Design the body that joins soft tube, bore 3.175 mm, to a female Luer lock hub on the same axis. We need 1,000,000 a year.

Datum: the male cone's tip. The cone is 3.925–4.027 mm there (to 3.990 if rigid), grows by 6%, and runs clear for 7.5 mm or more. The lock's rim sits at least 2.1 mm back. The hub's socket mouth is 4.270–4.315 mm, its outside 6.73 mm at most, its two lugs 7.83 mm across, 3.5 mm wide and 1.2 mm thick.

Lock thread: right-hand, two starts, lead 5 mm, root 8.0 ±0.1 mm, crests 7.0 ±0.2 mm. Our toolroom cannot form a pitch above 0.3 of the diameter; report any departure.

Passage: 2.2 mm or more, 2.9 mm at most at the cone. Loads: 50 N pull on the tube, 120 N·mm from wet fingers, 3 bar. It meets ethanol, dilute bleach and, unloaded, steam at 121 °C.

Steam, bleach and a million a year point to injection-moulded medical polypropylene, in one piece so that nothing needs assembling.

The cone is 3.976 mm at the tip and 8.0 mm long to the collar's floor. The deepest hub wedges at (4.315 − 3.925)/0.06 = 6.5 mm, which leaves 1.2 mm for tightening before the floor's corner. The collar's rim sits at 2.2 mm.

Pitch is 0.3 × 8.0 = 2.4 mm, so the lead is 4.8 mm, 4% short of the standard. The pocket narrows inward at 0.5° a side so that a threaded core can unscrew. Only a 0.2 mm trace of each ridge is drawn; the full 0.5 mm form goes in the thread specification.

Two ribs, 10.9 mm across, take the finger torque.

A 4.58 mm crest stretches the tube by 44%. The 4.2 mm stem behind it leaves a 0.19 mm edge to bite and carries 50 N at 5.6 MPa. The bore is 2.47 mm through the barb and opens to 2.71 mm, leaving 0.63 mm of wall at the cone's tip.

The part in CadQuery (millimetres):

```python
"""Fitting."""

from math import radians, tan
import cadquery as cq

HEIGHT = 20.95  # all heights count from the Luer tip
DRAFT = 0.5  # collar, ribs, thread and bore
BARB_TIP_D = 3.2
BARB_CREST_D = 4.58
BARB_LENGTH = 5.8
PILOT_LENGTH = 0.9
NOSE_R = 0.25
NECK_R = 0.05  # corner behind the crest
STEM_D = 4.2  # as stout as the crest allows: 0.19 a side is left to bite the tube
FLARE_D = 5.1
FLARE_LENGTH = 3.0
LUER_TIP_D = 3.976
LUER_TAPER = 0.06  # on the diameter
LUER_LENGTH = 8.0  # to the collar's floor
LUER_NOSE = 2.2  # past the collar's rim
LUER_TIP_R = 0.15
COLLAR_D = 10.0  # at the shoulder, as is the ribs' span; both narrow toward the rim
COLLAR_LENGTH = 6.8
SHOULDER_DRAFT = 1  # falls outward, so that the slides come free at once
SHOULDER_R = 0.4
RIM_R = 0.25
INSIDE_R = 0.3  # corners on both sides of the floor
RIB_COUNT = 2
RIB_SPAN = 10.9
RIB_D = 1.3
RIB_SETBACK = 0.1  # from the shoulder and from the rim
RIB_TOP_R = 0.5
RIB_FOOT_R = 0.3
THREAD_ROOT_D = 8.0  # half way down the pocket: 8.05 at the rim and 7.95 at the floor, within 7.9 to 8.1
THREAD_PITCH = 2.4  # the standard's is 2.5, but the mould forms 0.3 of the diameter at most
THREAD_STARTS = 2
RIDGE_WIDTH = 0.8  # at the root; leaves the lugs a groove of 1.6, as a 0.9 ridge does at the standard's pitch
TRACE_HEIGHT = 0.2
TRACE_SLOPE = 30
FRONT_RIDGE_Z = 4.1  # where the lowest ridge passes the front
MOUTH_D = 8.3  # a 45 degree lead-in for the hub's lugs
BORE_D = 2.47
BORE_LAND = 7  # parallel through the barb; from there it opens to the Luer tip, where over 0.6 of wall is left
SHOULDER_Z = LUER_NOSE + COLLAR_LENGTH
CREST_Z = HEIGHT - BARB_LENGTH
LEAD = THREAD_PITCH * THREAD_STARTS
LUER_ROOT_D = LUER_TIP_D + LUER_TAPER * LUER_LENGTH
TAPER = 2 * tan(radians(DRAFT))  # on the diameter
LAND_Z = HEIGHT - BORE_LAND
LUER_BORE_D = BORE_D + TAPER * LAND_Z
RIM_D = COLLAR_D - TAPER * COLLAR_LENGTH
SHOULDER_FALL = (COLLAR_D - FLARE_D) / 2 * tan(radians(SHOULDER_DRAFT))


def half_section(*corners):
    """Draws half of a round section from corners (diameter, height) or (diameter, height, fillet radius)."""
    points = [(d / 2, z) for d, z, *_ in corners]
    section = cq.Sketch().polygon(points + points[:1])
    for d, z, radius in (c for c in corners if len(c) == 3):
        section = section.vertices(cq.selectors.NearestToPointSelector((d / 2, z, 0))).fillet(radius).reset()
    return cq.Workplane("XZ").placeSketch(section)


def grip_rib():
    foot, top = LUER_NOSE + RIB_SETBACK, SHOULDER_Z - RIB_SETBACK
    return half_section(
        (0, foot), (RIB_D - TAPER * (top - foot), foot, RIB_FOOT_R), (RIB_D, top, RIB_TOP_R), (0, top)
    ).revolve()


def root_d(z):
    """The thread's root diameter at a height."""
    return THREAD_ROOT_D - TAPER * (z - (LUER_NOSE + LUER_LENGTH) / 2)


def ridge_trace():
    """The path of one start of the thread: two turns, from below the rim to beyond the floor."""
    z = FRONT_RIDGE_Z - LEAD
    sunk = 0.2  # into the collar's wall
    width = RIDGE_WIDTH + 2 * sunk / tan(radians(TRACE_SLOPE))
    crest_width = RIDGE_WIDTH - 2 * TRACE_HEIGHT / tan(radians(TRACE_SLOPE))
    root_r = root_d(z) / 2
    helix = cq.Wire.makeHelix(LEAD, 2 * LEAD, root_r, center=cq.Vector(0, 0, z), angle=-DRAFT)
    return (
        cq.Workplane("XZ")
        .polyline([
            (root_r + sunk, z - width / 2),
            (root_r + sunk, z + width / 2),
            (root_r - TRACE_HEIGHT, z + crest_width / 2),
            (root_r - TRACE_HEIGHT, z - crest_width / 2),
        ])
        .close()
        .sweep(cq.Workplane(obj=helix), isFrenet=True)
    )


def hub_pocket():
    """The threaded room for the female hub. It narrows inward and the ridges run out into its floor, so that its core can unscrew."""
    pocket = half_section(
        (0, 0), (root_d(0), 0), (root_d(LUER_LENGTH), LUER_LENGTH, INSIDE_R), (0, LUER_LENGTH)
    ).revolve()
    ridge = ridge_trace()
    for i in range(THREAD_STARTS):
        pocket = pocket.cut(ridge.rotate((0, 0, 0), (0, 0, 1), -90 + i * 360 / THREAD_STARTS))
    return pocket


# Collar, stem and barb
fitting = half_section(
    (0, LUER_NOSE),
    (RIM_D, LUER_NOSE, RIM_R),
    (COLLAR_D, SHOULDER_Z - SHOULDER_FALL, SHOULDER_R),
    (FLARE_D, SHOULDER_Z, INSIDE_R),
    (STEM_D, SHOULDER_Z + FLARE_LENGTH),
    (STEM_D, CREST_Z, NECK_R),
    (BARB_CREST_D, CREST_Z),
    (BARB_TIP_D, HEIGHT - PILOT_LENGTH),
    (BARB_TIP_D, HEIGHT, NOSE_R),
    (0, HEIGHT),
).revolve()
rib = grip_rib().translate(((RIB_SPAN - RIB_D) / 2, 0, 0))
for i in range(RIB_COUNT):
    fitting = fitting.union(rib.rotate((0, 0, 0), (0, 0, 1), i * 360 / RIB_COUNT))

# Threaded pocket and its lead-in
fitting = fitting.cut(hub_pocket())
fitting = fitting.cut(
    half_section((0, 0), (MOUTH_D, 0), (MOUTH_D, LUER_NOSE), (0, LUER_NOSE + MOUTH_D / 2)).revolve()
)

# Luer cone
fitting = fitting.union(
    half_section((0, 0), (LUER_TIP_D, 0, LUER_TIP_R), (LUER_ROOT_D, LUER_LENGTH), (0, LUER_LENGTH)).revolve()
)
fitting = (
    fitting.edges("%CIRCLE")
    .filter(lambda e: abs(e.radius() - LUER_ROOT_D / 2) < 1e-3 and abs(e.Center().z - LUER_LENGTH) < 1e-3)
    .fillet(INSIDE_R)
)

# Bore
fitting = fitting.cut(
    half_section((0, 0), (LUER_BORE_D, 0), (BORE_D, LAND_Z), (BORE_D, HEIGHT), (0, HEIGHT)).revolve()
)

result = fitting
```
